We need the lid of the contact carrier in a locking C13 connector. It also guides the release slider and seats its spring.

From the connector's front face (x = 0) and axis, z toward earth:

- It closes on a frame at z = 0, x = 1.3 to 25.6, 20 mm wide. Two frame ribs, 1 mm thick and 2 mm high, stand up at y ±3.55. The lid must stay on them by itself until a housing goes over.
- Housing ceiling: z = 6.55 at the front, 6.75 at x = 25.6. At the front its sides stand at y ±10.15 and slope in at 45° above z = 2.3.
- Earth contact at y = 0, x = 7.2 to 24.3: 4.1 mm wide, from x = 14.5 on 3.6 mm. It reaches z = 4 as far as x = 18.3, and z = 1.8 behind that. Live contacts at y ±7, 3.6 mm wide, reach z = 1.8 from x = 14 to 22.8.
- A lock plate 5.6 mm wide swings through, ahead of x = 7.2.
- Slider, laid in from above, travels 3 mm back: tongue 8 mm wide, z = 5.2 to 6.4; head at the tongue's front, x = 1.2 to 4.7, down to z = 4.4; cross bar x = 27.5 to 29.7, underside z = 3.
- Spring: 3 mm thick, axis z = 4.5, x = 29.7 to 39.7, up to 8.3 N.
- Loose cores pass below the cross bar.

V0, mains voltage. 200,000 a year.

The lid is moulded in PBT-GF30 V0, in a two-part tool that opens along z. All rooms therefore open up or down.

Its grooves are 0.06 mm narrower than the frame's ribs, so it presses on and stays shut without a fastener. The deck is 2.9 mm thick, which leaves 0.8 mm above the 2.1 mm deep grooves.

A ridge 6.2 mm wide rises to z = 5.1 over the earth contact, 0.1 mm under the slider's tongue. A rail on each side guides the tongue with 0.1 mm of play. The front is cut away for the lock plate.

Behind the frame a 1 mm shelf, 16.4 mm wide, runs under the cross bar for its whole travel and keeps the cores off it. The shelf leads into a trough 3.3 mm wide for the spring. Its walls are 1 mm thick and its end wall, at x = 39.7, takes the thrust.

The model, in CadQuery:

```python
"""Frame cover."""

import cadquery as cq

DRAFT = 0.5
PLAY = 0.1
POLE_Y, POLE_Z = 7, 2  # line and neutral 14 apart, earth 4 off
POLES = {"line": (-POLE_Y, -POLE_Z), "neutral": (POLE_Y, -POLE_Z), "earth": (0, POLE_Z)}
CORE_D = 2.8
NOSE_L = 25.6
NOSE_WALL = 1.2
BOX_X = 14
BOX_END = 16.8
EARTH_BACK = 1.5
CONTACT_END = 22.8
FRAME_X = NOSE_WALL + PLAY
FRAME_END = NOSE_L
FRAME_W = 20
FRAME_H = 6.4
FRAME_WALL = 1.2
GROOVE_W, GROOVE_H, RELIEF_H, POCKET_W, POCKET_H = 4.3, 4.3, 0.3, 3.8, 1.9
FUNNEL_MOUTH, FUNNEL_W, FUNNEL_X, GROOVE_X = 3.2, 2.4, 3, 5.5
BARRIER_Y, BARRIER_T, BARRIER_H, BARRIER_GRIP = 3.55, 1, 2, 0.06
DECK_T, COVER_T, COVER_BEVEL, RIDGE_W, RIDGE_X, RIDGE_H, HEEL_H = 3, 2.9, 0.7, 6.2, 7.9, 5.1, 0.2
WELL_END = 7.25
SHELF_W = 16.4
TROUGH_WALL = 1
TROUGH_H = 6.2
STROKE = 3
TAB_END = 29.8
TONGUE_W = 8
BAR_END = TAB_END - PLAY
SPRING_D = 3
SPRING_L = 10


def mirrored(half):
    return [*half, *[(-y, z) for y, z in reversed(half)]]


def block(x0, x1, w, z0, z1, y=0, draft=DRAFT):
    """A block that has its sizes at z0 and narrows toward z1."""
    return (
        cq.Workplane("XY", origin=((x0 + x1) / 2, y, z0))
        .rect(x1 - x0, w)
        .extrude(z1 - z0, taper=draft)
    )


def rod(x0, x1, d, y=0, z=0):
    return cq.Workplane("YZ", origin=(x0, y, z)).circle(d / 2).extrude(x1 - x0)


def setback(pole):
    return EARTH_BACK if pole == "earth" else 0


def contact_room(pole):
    """Funnel, groove, pocket and core notch of one pole in the cover."""
    y, z = POLES[pole]
    x, depth = setback(pole), GROOVE_H if z > 0 else RELIEF_H
    room = (
        block(x + GROOVE_X, x + BOX_X - 1, GROOVE_W, 0, depth, y)
        .union(block(x + GROOVE_X, x + BOX_END + PLAY, POCKET_W, 0, depth, y))
        .union(block(x + BOX_X - PLAY, x + CONTACT_END + PLAY, POCKET_W, 0, POCKET_H, y, draft=0))
        .union(rod(x + CONTACT_END, FRAME_END + 1, CORE_D + PLAY, y))
    )
    if pole != "earth":  # the funnel hides the leaves' tips; the lock plate does so for the earth contact
        half = [(FUNNEL_MOUTH / 2, FRAME_X - PLAY), (FUNNEL_W / 2, FUNNEL_X), (FUNNEL_W / 2, GROOVE_X + 1)]
        funnel = (
            cq.Workplane("XY")
            .polyline([(along, y - aside) for aside, along in mirrored(half)])
            .close()
            .extrude(depth, taper=DRAFT)
        )
        room = room.union(funnel)
    return room


rail = TONGUE_W / 2 + PLAY + FRAME_WALL / 2
shelf_end = BAR_END + STROKE + 3 * PLAY
seat_x = BAR_END + SPRING_L
trough_w = SPRING_D + 3 * PLAY

cover = block(FRAME_X, FRAME_END, FRAME_W, 0, COVER_T).faces(">Z").edges("|X").chamfer(COVER_BEVEL)
cover = cover.union(block(RIDGE_X, EARTH_BACK + BOX_END + FRAME_WALL, RIDGE_W, 0, RIDGE_H))
for y in (rail, -rail):  # rails guide the slider, and their heels take up the nose's draft
    cover = cover.union(block(FRAME_X + PLAY, FRAME_END - PLAY / 2, FRAME_WALL, COVER_T, FRAME_H, y))
    cover = cover.union(
        block(FRAME_END - DECK_T, FRAME_END - PLAY, FRAME_WALL - PLAY, FRAME_H, FRAME_H + HEEL_H, y)
    )
cover = (
    cover
    # a shelf keeps the cores from the slider
    .union(block(FRAME_END - 1, shelf_end + PLAY, SHELF_W, POCKET_H, COVER_T, draft=0))
    # the spring's trough
    .union(block(shelf_end, seat_x + FRAME_WALL, trough_w + 2 * TROUGH_WALL, POCKET_H, TROUGH_H))
    .cut(block(shelf_end - 1, seat_x, trough_w, COVER_T, TROUGH_H, draft=-DRAFT))
    # the lock plate swings here
    .cut(block(0, WELL_END, 2 * BARRIER_Y, 0, COVER_T, draft=0))
)
for pole in POLES:
    cover = cover.cut(contact_room(pole))
for y in (BARRIER_Y, -BARRIER_Y):  # the frame's ribs stand across the seam and are a press fit in the cover
    cover = cover.cut(block(FRAME_X, FRAME_END, BARRIER_T - BARRIER_GRIP, 0, BARRIER_H + PLAY, y, draft=0))

result = cover
```
